The steering bogie of our carrier drags a long sheet-metal box that holds inverters, pump, radiator and other units, about 120 kg in all, jolted at 3 g. Partway along, its walls need a stiffener.

Heights are from the top of the box's floor. The 8 mm side walls stand 1,784 mm apart inside. Each is made of two plates, and their 6 mm wide seam falls exactly here. The lid slopes at 6.9°, falling to the rear, and is about 511 mm up at this point. Its service opening reaches 780 mm either side of the centre, so the lid doesn't tie the walls together.

Cooling air, 1.4 m³/s, must get through to the radiator. So must hoses of 22 mm, 105 mm above the floor and up to 400 mm from the centre. It's wet in there; the floor has drain openings both ahead of the stiffener and behind it. 80 a year.

Since the lid is open here, the stiffener itself has to hold the walls apart at the top. That calls for a closed frame, which I cut in one piece from 12 mm mild steel, 1,784 × 510.5 mm, and weld to floor and walls. Twelve millimetres also covers the 6 mm seam with 3 mm to spare on either side, so both wall plates can be welded to its edge.

The window is 1,440 × 330 mm with 80 mm corners. It passes 0.47 m², so the air moves at 3 m/s. Its lower edge is 80 mm above the floor, and the hoses' undersides are at 94. The floor drains on both sides, so the strip below the window needs no drain hole. What remains is a strip of 100 mm on top to tie the walls, 80 mm below, and 172 mm at each side.

The top edge is cut square, to the height that the sloping lid has at the rear face, so the rear edge doesn't push the lid up.

CAD program (CadQuery, mm):

```python
"""Tail rib. z counts from the ground: the top of the box's floor is at z = 570. The plate's middle lies at y = 0."""

import math
import cadquery as cq

BELLY_ANGLE = 6.9
SLOPE = math.tan(math.radians(BELLY_ANGLE))
TAIL_X = 900
TAIL_SEAM_Y = -2000
TAIL_END_Y = -2820
TAIL_FOOT_Z = 558
TAIL_END_Z = 982
TAIL_T = 8
TAIL_FLOOR_T = 12
TAIL_FLOOR_Z = TAIL_FOOT_Z + TAIL_FLOOR_T


def oblong(u0, u1, v0, v1):
    return (
        cq.Workplane("XZ")
        .moveTo((u0 + u1) / 2, (v0 + v1) / 2)
        .rect(u1 - u0, v1 - v0)
        .extrude(TAIL_FLOOR_T / 2, both=True)
    )


def window(u0, u1, v0, v1, radius):
    return oblong(u0, u1, v0, v1).edges("|Y").fillet(radius)


def tail_top(y):
    """Height of the lid's underside at y, counted from the bogie's steering axis; it falls to the rear (-y)."""
    return TAIL_END_Z + (y - TAIL_END_Y) * SLOPE


def make_tail_rib():
    x = TAIL_X - TAIL_T
    rib = oblong(-x, x, TAIL_FLOOR_Z, tail_top(TAIL_SEAM_Y - TAIL_FLOOR_T / 2))
    return rib.cut(window(-720, 720, 650, 980, 80))


result = make_tail_rib()
```
